Turning a handwheel moves a milling head's quill up and down by 150 mm. This nut runs on the upright feed screw, Tr20x4 left-hand, and takes the quill along through a guide key bolted to it.

Take the screw's axis as datum. The key's front face is 20 mm behind it. In the key is a 25 mm bore, 26 mm deep, square to the screw. The nut must follow small errors between screw and quill without binding.

Room, from the bore's axis: 22 mm upward to an oil pipe, 24 mm downward to the end of the screw's thread. In front of the screw 16 mm are free, because gear teeth lie there at full stroke.

Quill and tool weigh 115 kg, or 1.13 kN. If someone forces the wheel against a tight clamp, 25 N m x 2π x 0.31 / 4 mm gives 12 kN. Oil runs down the screw's thread from above, once a week. Build rate: 60 a year.

Sparse oil and a steel screw call for a bearing metal, and the 12 kN of a forced wheel for a strong one: aluminium bronze CuAl10. The block and its trunnion are milled from square bar, and the thread is cut on the lathe.

The round trunnion, 24.97 mm across and 22 mm long, can turn and slide in the key's bore, and 1 mm is left between nut and key. So the nut lines itself up with the screw. At 12 kN the trunnion's shear stress is 12,000 / 490 mm² = 24 N/mm². Bending loads it far more, because the force acts at the screw, 20 mm in front of the key: 12,000 N x 20 mm / 1,530 mm³ = 157 N/mm². CuAl10 bar yields from about 200 N/mm², so the trunnion holds, but without much to spare.

The block is 40 mm high, which fits between the pipe and the end of the thread. About eight full turns engage, and the weight alone loads their flanks with only about 1.2 N/mm².

A well on top, 26 mm across and 2 mm deep, catches the oil that runs down. Both thread mouths are chamfered 2.4 mm, just past the thread's root. In front only 15 mm stand before the axis, clear of the gear.

The part in CadQuery (millimetres):

```python
"""Feed nut."""

from math import radians, tan
import cadquery as cq

WHEEL_Z = 104
SCREW_Y, SCREW_D, SCREW_LEAD, SCREW_Z = -133, 20, 4, (12, 290)  # Tr20x4 left-hand
SCREW_CORE, NUT_ROOT, SCREW_FLANKS, SCREW_PLAY = 15.5, 20.5, 30, 0.2
SCREW_COLLAR = (22, 4)
SCREW_NECK = (15, 8)
SCREW_CHAMFER = 2.4  # at both ends of the thread, in screw and nut, to just past its root
FEED_NUT, TRUNNION_LENGTH = (40, 15, 1), 22  # width, wall in front of the axis, chamfer
MITRE_TEETH = 20
MITRE_APEX = 40
MITRE_LENGTH = 20
GUIDE_SIZE = (64, 40, 26)
GUIDE_Z = 270
GUIDE_SEAT = -87
TRUNNION_D = 25
NUT_WELL = (26, 2)

SCREW_SHOULDER = WHEEL_Z - MITRE_APEX + MITRE_LENGTH - SCREW_Z[0]
SCREW_START, FEED_NUT_BACK = SCREW_SHOULDER + SCREW_COLLAR[1] + SCREW_NECK[1], GUIDE_SEAT - GUIDE_SIZE[2] - SCREW_Y - 1
NUT_START = (SCREW_Z[0] + SCREW_START - GUIDE_Z + SCREW_LEAD / 2 / MITRE_TEETH) % SCREW_LEAD - GUIDE_SIZE[1] / 2 - SCREW_LEAD


def groove_width(height):
    """Of the trapezoid thread's groove, so far from the pitch line toward its mouth."""
    return (SCREW_LEAD + SCREW_PLAY) / 2 + 2 * height * tan(radians(SCREW_FLANKS / 2))


def trapezoid_groove(body, floor, mouth, start, end):
    """Cuts Tr20x4 left-hand, ISO 2904, between two diameters, a turn at a time; start is the groove's middle on the x axis."""
    flank = (SCREW_D - SCREW_LEAD / 2) / 2
    wide, narrow = groove_width(abs(mouth / 2 - flank)) / 2, groove_width(-abs(floor / 2 - flank)) / 2
    helix = cq.Wire.makeHelix(SCREW_LEAD, SCREW_LEAD, flank, lefthand=True)
    turn = (
        cq.Workplane("XZ")
        .polyline([(floor / 2, -narrow), (mouth / 2, -wide), (mouth / 2, wide), (floor / 2, narrow)])
        .close()
        .sweep(cq.Workplane(obj=helix), isFrenet=True, transition="transformed")
        .val()
    )
    for odd in (0, 1):
        heights = [start + k * SCREW_LEAD for k in range(odd, int((end - start) / SCREW_LEAD) + 2, 2)]
        turns = [turn.moved(cq.Location(cq.Vector(0, 0, z))) for z in heights]
        body = body.cut(cq.Workplane("XY").newObject(turns))
    return body


def feed_nut_blank():
    (width, wall, corner), length = FEED_NUT, GUIDE_SIZE[1]
    trunnion = (
        cq.Workplane("XZ", origin=(0, FEED_NUT_BACK, 0))
        .circle((TRUNNION_D - 0.03) / 2)
        .extrude(-TRUNNION_LENGTH)
        .faces(">Y")
        .edges()
        .chamfer(corner)
    )
    return (
        cq.Workplane("XY")
        .box(width, FEED_NUT_BACK + wall, length, centered=(True, False, True))
        .translate((0, -wall, 0))
        .union(trunnion)
        .faces(">Z")
        .workplane(origin=(0, 0, 0))
        .cboreHole(SCREW_D - SCREW_LEAD, *NUT_WELL)
        .edges(cq.selectors.RadiusNthSelector(0))
        .chamfer(SCREW_CHAMFER)
    )


blank = feed_nut_blank()
result = trapezoid_groove(blank, NUT_ROOT, SCREW_CORE, NUT_START, GUIDE_SIZE[1] / 2)
```
